- The wall between a field robot's body and the electronics cabinet on its front. Cabinet and control panel both hang on it.
- Datum: machine's middle (x) and the soil (z).
- Two posts behind it, x ±650 to ±690, run from z 720 to 2,652.
- The cabinet is held by ten M8 screws from behind, at x ±630, z 775, 1,115, 1,655, 2,195 and 2,535.
- The control panel, 65 kg, covers z 840 to 2,240. Six M6 screws enter from the front at x ±502, z 920, 1,540 and 2,160. Nobody can hold a nut behind.
- Leads pass within x ±308 and 30 mm above or below z 1,540. A rubber comb, glued on from behind, grips them and closes the rest of their window.
- 300 m³/h of cooling air leaves the cabinet above the panel, at no more than 2 m/s.
- 20 a year.

All fixings lie close to the posts or between them, so a flat sheet welded to both posts will do. It is 2 mm S235, 1,380 mm wide and 1,932 mm high, laser-cut in one piece.

The M8 screws pass through 9 mm holes, 20 mm inboard of the posts, where the sheet bends least. For the panel, 2 mm of steel gives no useful thread, so six 8.7 mm holes take pressed-in M6 nuts.

The lead window is 620 × 90 mm. That clears the outermost leads by 2 mm and leaves 15 mm above and below.

The air outlet sits at z 2,400, above the panel, where warm air gathers. At 500 × 100 mm it passes 0.083 m³/s at 1.7 m/s. Both openings have 20 mm corners, so no crack starts there.

The part in build123d (millimetres):

```python
"""Bulkhead, drawn lying flat: x from the machine's middle, y is the height above the soil (the brief's z), and z runs forward from the face on the posts."""

import math
from build123d import *

DRILL_POINT = 0.3  # length of a 118 degree point, in diameters
CLEARANCE = {3: 3.4, 4: 4.5, 5: 5.5, 6: 6.6, 8: 9, 10: 11, 12: 13.5, 16: 17.5}
CLINCH_HOLE = 8.7
WHEELBASE = 3060
BEAM = 160
BEAM_Z = 1160
FRONT_TUBE, REAR_TUBE = 40, 100
CHASSIS_TOP = BEAM_Z + BEAM
DECK_END = (WHEELBASE + BEAM) / 2
BODY_FRONT, BODY_REAR = -DECK_END - FRONT_TUBE, DECK_END + REAR_TUBE
BODY_MID = (BODY_FRONT + BODY_REAR) / 2
LEAN, WALL_X, WALL_Z = 3.5, 1100, CHASSIS_TOP + 3.3
TUBE_W = 60
TUBE_H = 40
POST_L = 1215
WALL_H = POST_L + 2 * TUBE_H
SIDE = Plane((WALL_X, BODY_MID, WALL_Z), x_dir=(0, 1, 0), z_dir=(math.cos(math.radians(LEAN)), 0, math.sin(math.radians(LEAN))))
BOW_END = SIDE.from_local_coords((0, WALL_H - TUBE_H / 2, -TUBE_W))
RIDGE_Z = BOW_END.Z + 1.5 * TUBE_H
CABINET_W = 1380
CABINET_Z = 720
BULKHEAD_T, AIR_OUTLET, AIR_OUTLET_Z = 2, (500, 100), 2400  # the cabinet's air leaves into the body
CABINET_POST_X = (CABINET_W - TUBE_H) / 2
CABINET_SCREWS = [(side * (CABINET_POST_X - TUBE_H), z) for side in (-1, 1) for z in (775, 1115, 1655, 2195, 2535)]
PANEL_W = 960
PANEL_Z = 1540
PANEL_SCREWS = [(x * (PANEL_W / 2 + 22), y) for x in (-1, 1) for y in (-620, 0, 620)]
CABLE_WINDOW = (620, 90)  # through panel and bulkhead
DOWN = (Align.CENTER, Align.CENTER, Align.MAX)


def both_sides(points):
    """A right half outline, and its mirror image."""
    return [*points, *[(-x, y) for x, y in reversed(points)]]


def shifted(spots, *origins):
    return [(x + u, y + v) for u, v in origins for x, y in spots]


def top(z):
    """A face that looks up."""
    return Plane.XY.offset(z)


def pad(face, spots, w, h, height, radius=0, mode=Mode.ADD):
    """Rectangles on a face, raised by height, or sunk if it is negative."""
    with BuildSketch(face) as outline:
        with Locations(*spots):
            RectangleRounded(w, h, radius) if radius else Rectangle(w, h)
    extrude(outline.sketch, height, dir=face.z_dir, mode=mode)


def window(face, spots, w, h, depth, radius=0):
    pad(face, spots, w, h, -depth, radius, Mode.SUBTRACT)


def drill(face, spots, d, depth, point=False):
    with Locations(face), Locations(*spots):
        Cylinder(d / 2, depth, align=DOWN, mode=Mode.SUBTRACT)
        if point:
            with Locations((0, 0, -depth)):
                Cone(0, d / 2, DRILL_POINT * d, align=DOWN, mode=Mode.SUBTRACT)


def plate(face, corners, t):
    with BuildSketch(face) as outline:
        Polygon(*corners, align=None)
    extrude(outline.sketch, t, dir=face.z_dir)


with BuildPart() as wall:
    plate(Plane.XY, both_sides([(CABINET_W / 2, CABINET_Z), (CABINET_W / 2, RIDGE_Z)]), BULKHEAD_T)
    face = top(BULKHEAD_T)
    drill(face, CABINET_SCREWS, CLEARANCE[8], BULKHEAD_T)
    drill(face, shifted(PANEL_SCREWS, (0, PANEL_Z)), CLINCH_HOLE, BULKHEAD_T)
    window(face, [(0, AIR_OUTLET_Z)], *AIR_OUTLET, BULKHEAD_T, 20)
    window(face, [(0, PANEL_Z)], *CABLE_WINDOW, BULKHEAD_T, 20)

result = wall.part
```
